Where a servo's lead leaves its plastic case, it needs protection from the edge, and grass dust must stay out. Sizes in mm, from the point where the middle wire passes the cover's outer face.

- Lead: three wires side by side, each 1.3 across, at 1.35 pitch.
- Opening: a notch 5.2 wide in a 0.8 thick wall, from 1.9 below the wires' centre to 2.1 above it, where a second case part closes it.
- Behind the wall, a circuit board's edge stands 2.05 in from the outer face. The floor is 3.1 below the wires.
- Nothing may stand out more than 0.4, since the servo slides through a close cut-out.
- A tug on the lead must not pull the part out.
- Outdoors, up to 60 °C; 100,000 a year.

I press it from a weighed charge of NBR, with a slide for the lead's slot.

The nose fills the notch and stands out by only 0.15 mm, so it passes the cut-out. It is 0.4 mm taller than the notch, and closing the case squeezes it tight. The slot is 1.1 mm high for 1.3 mm wires, so the rubber grips all three and leaves only small gaps between them.

Behind the wall a flange, 6.4 mm wide and 1.1 mm thick, overlaps the notch by 0.6 mm a side and 0.6 mm below. It cannot follow a tug outwards. Its back ends 0.1 mm before the board's edge, so it cannot be pushed inwards either.

CAD program (FreeCAD, mm):

```python
"""Grommet. The origin is where the middle wire passes the bottom cover's outer face."""

import FreeCAD as App
import Part
from FreeCAD import Vector

LENGTH = 28.0
LOWER_SEAM = 6.0
WALL = 0.8
PLAY = 0.05  # at locating faces
BASE_L = 27.7
BOARD_T = 0.8
BOARD_Z = 2.4  # 1.6 over the floor, for parts of 1.45 at most
BOARD_TOP = BOARD_Z + BOARD_T
WIRE_D = 1.3
WIRE_PITCH = 1.35
WIRE_Z = BOARD_TOP + WIRE_D / 2 + PLAY
NOTCH_W, NOTCH_Z = 5.2, 2.0
FLANGE_W, FLANGE_T, FLANGE_DROP = 6.4, 1.1, 0.6  # the grommet's, shut in between the wall and the board
GROMMET_NOSE = (LENGTH - BASE_L) / 2  # flush with the middle case, which goes into a cut-out of 28.5 x 13.5
FLANGE_CORNER, SQUEEZE, LEAD_GRIP = 0.6, 0.4, 0.2  # the case presses the grommet, whose slot is tight on the lead

top, foot = LOWER_SEAM - WIRE_Z, NOTCH_Z - WIRE_Z

nose = Part.makeBox(GROMMET_NOSE + WALL + PLAY, NOTCH_W, top + SQUEEZE - foot,
                    Vector(-GROMMET_NOSE, -NOTCH_W / 2, foot))

flange = Part.makeBox(FLANGE_T, FLANGE_W, top - foot + FLANGE_DROP,
                      Vector(WALL + PLAY, -FLANGE_W / 2, foot - FLANGE_DROP))
corners = [e for e in flange.Edges if e.BoundBox.XLength > FLANGE_T / 2]
flange = flange.makeFillet(FLANGE_CORNER, corners)

x, y, r = -NOTCH_W, WIRE_PITCH, (WIRE_D - LEAD_GRIP) / 2
slot = Part.Face(Part.Wire([
    Part.LineSegment(Vector(x, -y, -r), Vector(x, y, -r)).toShape(),
    Part.Arc(Vector(x, y, -r), Vector(x, y + r, 0), Vector(x, y, r)).toShape(),
    Part.LineSegment(Vector(x, y, r), Vector(x, -y, r)).toShape(),
    Part.Arc(Vector(x, -y, r), Vector(x, -y - r, 0), Vector(x, -y, -r)).toShape(),
])).extrude(Vector(2 * NOTCH_W, 0, 0))

grommet = nose.fuse(flange).removeSplitter().cut(slot)

result = grommet
Part.show(result)
```
